- Spinning disc that breaks a drone's spray liquid into fine drops.
- Datum: the motor's shaft end, axis vertical, shaft pointing down.
- Shaft: 6 mm, with a flat 2.4 mm from the axis and an M3 thread in its end.
- Liquid falls from an outlet 9 mm above the shaft's end. The stream lands 8 to 16 mm from the axis, at 6 litres a minute.
- Fixed housing over the disc: a boss 32 to 44 mm from the axis reaches down to 6.5 mm above the shaft's end.
- Speed 10,000 rpm; the motor gives 0.19 N m steadily.
- Farm chemicals, some with fine grit.
- It is changed when worn, with one screw.
- 40,000 needed each year.

The motor's torque sets the diameter. Throwing 0.1 kg/s off a 38 mm radius at 1,047 rad/s takes 0.1 x 0.038² x 1,047 = 0.15 N m. At 86 mm across it would take 0.19 and leave nothing over, so I stay at 76 mm, where the rim still runs at 40 m/s.

Acetal is moulded in one piece; it hardly swells in water, which helps balance. Liquid drops into a well between the hub and a sloping wall that ends 3.6 mm higher, so it spreads round before it climbs out. Then 24 radial ribs, 1 mm wide and 1.4 mm high, comb the film into threads.

The hub has a bore with a flat for the shaft. A 2 mm floor under the shaft's end takes the M3 screw.

CAD program (FreeCAD, mm):

```python
"""Atomizer disc. A well round the hub, and ribs that comb the film into threads.

z points up from the disc's underside; the shaft's end, the brief's datum, is at z = 2.
"""

import FreeCAD as App
import Part
from FreeCAD import Vector
from math import radians, tan

CLEAR = {3: 3.4, 4: 4.5, 5: 5.5, 6: 6.6, 8: 9}
SPIN_SHAFT = 6
SPIN_FLAT = 2.4
DISC_D = 76
DISC_HUB = 10
DISC_RISE = 4
DISC_RIBS = 24


def box(x0, x1, y0, y1, z):
    """A rectangular wire at height z."""
    corners = [Vector(x0, y0, z), Vector(x1, y0, z), Vector(x1, y1, z), Vector(x0, y1, z)]
    return Part.makePolygon(corners + corners[:1])


def pad(x0, x1, y0, y1, z0, z1, draft=0):
    """A block that narrows from z0 toward z1 by its draft."""
    by = abs(z1 - z0) * tan(radians(draft))
    return Part.makeLoft([box(x0, x1, y0, y1, z0), box(x0 + by, x1 - by, y0 + by, y1 - by, z1)], True, True)


def spin(profile):
    """A revolve of (radius, height) corners about z."""
    corners = [Vector(x, 0, z) for x, z in profile]
    face = Part.Face(Part.makePolygon(corners + corners[:1]))
    return face.revolve(Vector(0, 0, 0), Vector(0, 0, 1), 360)


def flatted(d, flat, z0, z1, draft):
    """A round shaft with a flat on +x, d across at z0."""
    end = d / 2 - (z1 - z0) * tan(radians(draft))
    cone = Part.makeCone(d / 2, end, z1 - z0, Vector(0, 0, z0))
    return cone.common(pad(-d, flat, -d, d, z0, z1, draft))


r = DISC_D / 2
disc = spin([(0, 0), (18, 0), (24, DISC_RISE), (r, DISC_RISE), (r, DISC_RISE + 1.6), (23.4, DISC_RISE + 1.6), (17.6, 2), (5.6, 2), (5.4, DISC_HUB), (0, DISC_HUB)])
rib = pad(25, r - 1, -0.5, 0.5, DISC_RISE + 1.6, DISC_RISE + 3, 2)
ribs = [rib.rotated(Vector(0, 0, 0), Vector(0, 0, 1), k * 360 / DISC_RIBS) for k in range(DISC_RIBS)]
disc = disc.multiFuse(ribs).removeSplitter()
disc = disc.cut(flatted(SPIN_SHAFT + 0.1, SPIN_FLAT + 0.05, 2, DISC_HUB, -0.55))
disc = disc.cut(Part.makeCylinder(CLEAR[3] / 2, 2))

result = disc
Part.show(result)
```
